Needed: the rear half of a reversible fan's housing, which carries the motor in the air stream. Datum: the fan's axis and the outer face of this half's fixing flange; "out" is away from the fan.
- Motor: 0.9 kg, 2,200 rpm. Its 70 mm flange has four M4 threads on a 58 mm circle and seats 23.9 mm out. Screw heads and washers add 4.1 mm. The motor also carries the impeller, 84 mm in radius, which reaches 11 mm out. Nothing may stand more than 31 mm out.
- Fixing, when the fan is reversed: eight studs, heads 7.5 and necks 3.1, on radius 101 at 31 and 59 degrees of each quarter, with a 5 degree twist and a hand-released lock. The lock's tooth in each quarter is 2.5 mm high; its near corner lies 96.9 and 58.3 mm from the axis, measured square to the flange's sides.
- Front half: meets this one 15.25 mm inward; four 3.5 mm screws on the diagonals at radius 99.2, driven from this side.
- Three motor leads leave at 52.5 degrees; a shield on the front half stands between them and the impeller's rim. A terminal block slides in at 30 degrees, radius 107, on a T-foot with a 3 mm neck, centred 8 mm beside that radius toward 0 degrees. A corner box round the leads holds on the flange's ear at 45 degrees; the terminal block stands beside it.
- Openings under 6 mm against fingers; V-0.
- Yearly number: 100,000.

The motor hangs in the middle of a guard that must also let the air out, so stiffness rules. PA6-GF30 of a V-0 grade is injection moulded as a dome with a 3 mm motor plate. The plate's outer face is 26.9 mm out, and the screw heads end at 31 mm.

Twenty-four spokes join the plate to the outer ring. All but the one that carries the leads have a rib below, which makes them 6 mm deep. The motor turns at 2,200 / 60 = 37 Hz, and the first natural frequency should stay well above that; this is to be tested warm.

Rings between the spokes leave slots of 5.5 mm at most. The leads' way out through the side of the ring is 6.5 mm wide and misses the limit of 6 mm; as drawn it relies on the front half's shield behind it. It must be narrowed to 5.5 mm. It is 12 mm high, so the three leads, about 2.4 mm thick each, still pass one above another (3 x 2.4 = 7.2 mm). A rim round the motor's flange centres it and has a gap for the leads.

The flange has keyholes with 0.4 mm ramps and a finger lever, so the fan can be fixed by this face too. Deep counterbores let the housing screws reach the seam from outside. A slotted seat takes the T-foot of the terminal block.

The part in build123d (millimetres):

```python
"""Motor carrier. z runs out along the fan's axis; the outer face of the fixing flange lies at z = 66."""

from contextlib import contextmanager
from itertools import pairwise
from math import hypot, radians
from build123d import *

FACE = 255
WALL, RIB, DRAFT, RIB_DRAFT, PLAY = 2, 1.3, 1, 0.6, 0.3
SCREW_HOLE = 4.5
TUB_DEPTH = 35.5
MAT_SEAT = 3
STUD_R, STUD_ANGLES, TWIST, KEYHOLE_D, KEYHOLE_W = 101, (31, 59), 5, 8.5, 4
STUD_D = 7.5
STUD_HEAD = 1.8
RAMP = 0.4
PRELOAD = 0.1
HEAD_Z = TUB_DEPTH + WALL + RAMP - PRELOAD  # underside of the stud heads when the fan is fixed by its front face
LEVER_X = 95
LEVER_T = 1.6
LEVER_H = 12
LEVER_BARB = 1.9
LEVER_FOOT, LEVER_ROOT, LEVER_END = 72, 84.5, 54.5
LOCK_Y = 58
FAN_REAR, RING_R, FLANGE_R, FLANGE_FLATS, EAR_FLATS, EAR_TIPS, EAR_RIM = 66, 95, 106.5, 204, 184, 238, 0.8
FAN_SEAM = (TUB_DEPTH + FAN_REAR) / 2
EAR_HOLE_R, EAR_HOLE_D, COLLAR_D, COLLAR_H = 112.5, 8, 10.5, 2.5
GUSSETS, GUSSET_H = {0: 101.5, 10.5: 103, 22.5: 106, 55: 105.5, 67.5: 106, 79.5: 103}, 7  # angle: reach
POST_R, POST_FLOOR, LIP = 99.2, 2.5, 1
GUARD_T = 3
GUARD_TIP = MAT_SEAT + 1.5  # where the front half's guard begins
REAR = 2 * FAN_SEAM - GUARD_TIP  # as far from the seam as the front guard, so that the fan can be turned over
GUARD_RING, GUARD_SPOKE, DOME_R, DOME_BLEND = 1.5, 2, 78, 20
DOME_RINGS, DOME_SPOKES = (38, 45, 52, 59, 66, 73, 79.5, 86, 92), 24  # slots under 6, ISO 13857
SPOKE_RIB, SPOKE_RIB_R = 1.6, 77
LEAD_ANGLE = 52.5
LEAD_NOTCH = 6.5
MOTOR_PCD = 58
STATOR_D = 70
M4_HEAD = 3.1
WASHER_T = 1
PLATE_Z = REAR - M4_HEAD - WASHER_T
BLOCK_ANGLE = 30
BLOCK_IN = 107
BLOCK_LOW = -13
BLOCK_HIGH = 2
POLE_PITCH = 7.2
FOOT_Y = -8
FOOT_W = 3
SEAT_T = 1.9
BLOCK_W = 3 * POLE_PITCH


def level(z):
    return Plane.XY.offset(z)


def span(x0, x1, y0, y1, mode=Mode.ADD):
    """A rectangle by its edges."""
    return Polygon((x0, y0), (x1, y0), (x1, y1), (x0, y1), align=None, mode=mode)


@contextmanager
def drafted(z0, z1, draft=DRAFT, mode=Mode.ADD, plane=Plane.XY):
    """Opens a sketch z0 above the plane and extrudes it to z1, narrowing by the mould's draft."""
    with BuildSketch() as plan:
        yield plan
    with BuildPart() as prism:
        extrude(plan.sketch, abs(z1 - z0), taper=draft)
    add(plane.offset(z0) * (prism.part if z1 > z0 else prism.part.mirror(Plane.XY)), mode=mode)


def stud_places():
    return [Rot(Z=angle + 90 * k) * Pos(STUD_R, 0) for angle in STUD_ANGLES for k in range(4)]


def flange_outline(grow=0):
    with BuildSketch() as outline:
        Rectangle(EAR_FLATS + 2 * grow, EAR_FLATS + 2 * grow)
        Rectangle(EAR_TIPS + 2 * grow, EAR_TIPS + 2 * grow, rotation=45, mode=Mode.INTERSECT)
        fillet(outline.vertices(), 2)
        Circle(FLANGE_R + grow)
        Rectangle(FLANGE_FLATS, FLANGE_FLATS, mode=Mode.INTERSECT)
    return outline.sketch


def housing_half(no_gusset):
    """Keyhole flange and half of the ring, alike on both faces of the fan so that it fits either way round."""
    inner, lean, pad, back = FAN_REAR - WALL, 0.2, LEVER_X + LEVER_T, EAR_FLATS / 2 - PLAY
    with BuildPart() as half:
        with BuildSketch(level(inner)):
            add(flange_outline())
            Circle(RING_R - 1, mode=Mode.SUBTRACT)
        extrude(amount=WALL)
        with BuildSketch(Plane.XZ):
            Polygon((RING_R - WALL, FAN_SEAM), (RING_R - lean, FAN_SEAM), (RING_R, FAN_REAR), (RING_R - WALL - lean, FAN_REAR), align=None)
        revolve()
        fillet(half.edges().filter_by(GeomType.CIRCLE).filter_by_position(Axis.Z, inner - 0.1, inner + 0.1).sort_by(SortBy.LENGTH)[-1], 0.8)
        with BuildSketch(level(inner)) as ears:  # rims of the ears
            add(flange_outline())
            Rectangle(EAR_FLATS, EAR_FLATS, mode=Mode.INTERSECT)
            Circle(FLANGE_R - RIB, mode=Mode.SUBTRACT)
            offset(ears.faces(), -RIB, mode=Mode.SUBTRACT)
        extrude(amount=-EAR_RIM)
        with BuildSketch(level(inner)), PolarLocations(EAR_HOLE_R, 4, 45):
            Circle(COLLAR_D / 2)
        extrude(amount=-COLLAR_H)
        for angle, reach in GUSSETS.items():
            with BuildPart(mode=Mode.PRIVATE) as gusset:
                with BuildSketch(level(inner)):
                    span(RING_R - 1, reach, -RIB / 2, RIB / 2)
                with BuildSketch(level(inner - GUSSET_H)):
                    span(RING_R - 1, RING_R + 0.5, -0.5, 0.5)
                loft(ruled=True)
            with Locations(*[Rot(Z=angle + 90 * k) for k in range(4) if angle + 90 * k != no_gusset]):
                add(gusset.part)
        with BuildSketch(*[Plane(place * Plane.YZ.location) for place in stud_places()]), Locations((0, inner)):  # ramps that draw the flange tight
            Polygon((-3.5, 0), (-3.5, -RAMP), (-1, -RAMP), (4, 0), align=None)
        extrude(amount=STUD_D / 2, both=True)
        with BuildSketch(mode=Mode.PRIVATE) as keyhole:
            span(STUD_R - KEYHOLE_W / 2, STUD_R + KEYHOLE_W / 2, -STUD_D / 2, STUD_R * radians(TWIST))
            with PolarLocations(STUD_R, 1, TWIST):
                Circle(KEYHOLE_D / 2)
            fillet(keyhole.vertices().sort_by(Axis.Y)[2:4], 1.5)
        with BuildSketch(level(FAN_REAR)), Locations(*[place * Pos(-STUD_R, 0) for place in stud_places()]):
            add(keyhole.sketch)
        extrude(amount=-WALL - RAMP, mode=Mode.SUBTRACT)
        with BuildSketch(level(FAN_REAR)):  # root of the locking lever, opposite the corner box
            span(-EAR_FLATS / 2, -LEVER_ROOT, -pad - PLAY, -LEVER_FOOT)
        extrude(amount=-WALL)
        with drafted(FAN_REAR, FAN_REAR - LEVER_H, RIB_DRAFT):  # a finger presses it toward the ear, which stops it, and its barb leaves the tooth
            span(-back, -LEVER_END, -pad, -LEVER_X)
            span(-back, LEVER_T - back, -pad, -LEVER_FOOT)
            Polygon((-LOCK_Y, -pad), (-LOCK_Y, -pad - LEVER_BARB), (1.2 - LOCK_Y, -pad - LEVER_BARB), (-LEVER_END, -pad), align=None)
        with drafted(FAN_REAR, FAN_REAR - COLLAR_H - WALL, mode=Mode.SUBTRACT), PolarLocations(EAR_HOLE_R, 4, 45):
            Circle(EAR_HOLE_D / 2)
    return half.part


def guard_windows(z0, z1, radii, spokes):
    """The openings between two spokes of a finger guard with rings at these radii"""
    with BuildPart() as windows, drafted(z0, z1, RIB_DRAFT):
        for outer, inner in pairwise(sorted(radii, reverse=True)):
            Circle(outer - GUARD_RING / 2)
            Circle(inner + GUARD_RING / 2, mode=Mode.SUBTRACT)
        span(-FACE, FACE, GUARD_SPOKE / 2, FACE, Mode.INTERSECT)
        with PolarLocations(0, 1, 360 / spokes):
            span(-FACE, FACE, -FACE, -GUARD_SPOKE / 2, Mode.INTERSECT)
    return windows.part


def dome_section(inset):
    """Half the section of the rear guard, so far inside its outer face."""
    with BuildSketch() as dome:
        side = inset * hypot(RING_R - DOME_R, PLATE_Z - FAN_REAR) / (PLATE_Z - FAN_REAR)
        run = (RING_R - DOME_R) / (PLATE_Z - FAN_REAR)
        Polygon((0, FAN_REAR - 2 * inset), (RING_R - side + 2 * inset * run, FAN_REAR - 2 * inset),
                (DOME_R - side + inset * run, PLATE_Z - inset), (0, PLATE_Z - inset), align=None)
        fillet(dome.vertices().group_by(Axis.Y)[-1].sort_by(Axis.X)[-1], DOME_BLEND - inset)
    return dome.sketch


inner = FAN_REAR - WALL
with BuildPart() as carrier:
    with BuildSketch(Plane.XZ):  # domed guard with the motor plate
        add(dome_section(0))
        add(dome_section(GUARD_T), mode=Mode.SUBTRACT)
    revolve()
    window = guard_windows(PLATE_Z, inner, DOME_RINGS, DOME_SPOKES)
    with PolarLocations(0, DOME_SPOKES, LEAD_ANGLE):
        add(window, mode=Mode.SUBTRACT)
    with Locations((0, 0, PLATE_Z)), PolarLocations(MOTOR_PCD / 2, 4):
        Hole(SCREW_HOLE / 2)
    with BuildSketch(level(PLATE_Z - GUARD_T)):  # rim that centres the motor, with a gap for its leads
        Circle(STATOR_D / 2 + WALL)
        Circle(STATOR_D / 2 + 0.15, mode=Mode.SUBTRACT)
        with PolarLocations(STATOR_D / 2, 1, LEAD_ANGLE):
            Rectangle(LEAD_NOTCH, LEAD_NOTCH + 3, mode=Mode.SUBTRACT)
    extrude(amount=-GUARD_T)
    with drafted(PLATE_Z - GUARD_T, PLATE_Z - 2 * GUARD_T, RIB_DRAFT):  # ribs carry the motor, under every spoke but that of the leads
        with Locations(*PolarLocations(0, DOME_SPOKES, LEAD_ANGLE).locations[1:]):
            span(STATOR_D / 2 + 1, SPOKE_RIB_R, -SPOKE_RIB / 2, SPOKE_RIB / 2)
    add(housing_half(no_gusset=22.5))
    with drafted(inner, FAN_SEAM, RIB_DRAFT), PolarLocations(POST_R, 4, 45):  # counterbored screw posts
        Circle(5.2)
    with drafted(FAN_REAR, FAN_SEAM + POST_FLOOR, RIB_DRAFT, mode=Mode.SUBTRACT), PolarLocations(POST_R, 4, 45):
        Circle(3.7)
    with Locations((0, 0, FAN_REAR)), PolarLocations(POST_R, 4, 45):
        Hole(1.9)
    with BuildSketch(Plane.XZ), Locations((RING_R - WALL, FAN_SEAM)):  # cone for the centring lip
        Polygon((-0.4, 0), (1.15, 0), (-0.4, 3 * LIP), align=None)
    revolve(mode=Mode.SUBTRACT)
    with drafted(FAN_SEAM, inner - 1, mode=Mode.SUBTRACT), PolarLocations(RING_R - 1, 1, LEAD_ANGLE):  # way out for the leads
        Rectangle(5, LEAD_NOTCH)
    with drafted(FAN_REAR, TUB_DEPTH + WALL + 1, RIB_DRAFT), PolarLocations(0, 1, BLOCK_ANGLE):  # seat and ledge of the terminal block
        span(BLOCK_IN - SEAT_T, BLOCK_IN, BLOCK_LOW - 1, BLOCK_HIGH)
        span(RING_R, BLOCK_IN + 1.5, BLOCK_LOW - 2.3, BLOCK_LOW - PLAY)
    with drafted(FAN_REAR, HEAD_Z + STUD_HEAD + 1, RIB_DRAFT), PolarLocations(0, 1, BLOCK_ANGLE):  # rib that backs this seat when the block's push levers are pressed
        span(RING_R + 3, BLOCK_IN - 1, FOOT_Y + FOOT_W + PLAY, FOOT_Y + FOOT_W + PLAY + WALL)
    with drafted(TUB_DEPTH, FAN_SEAM + BLOCK_W / 2, RIB_DRAFT, mode=Mode.SUBTRACT), PolarLocations(0, 1, BLOCK_ANGLE):
        span(BLOCK_IN - 3, BLOCK_IN + 1, FOOT_Y - FOOT_W / 2 - 0.5, FOOT_Y + FOOT_W / 2 + 0.5)

result = carrier.part
```
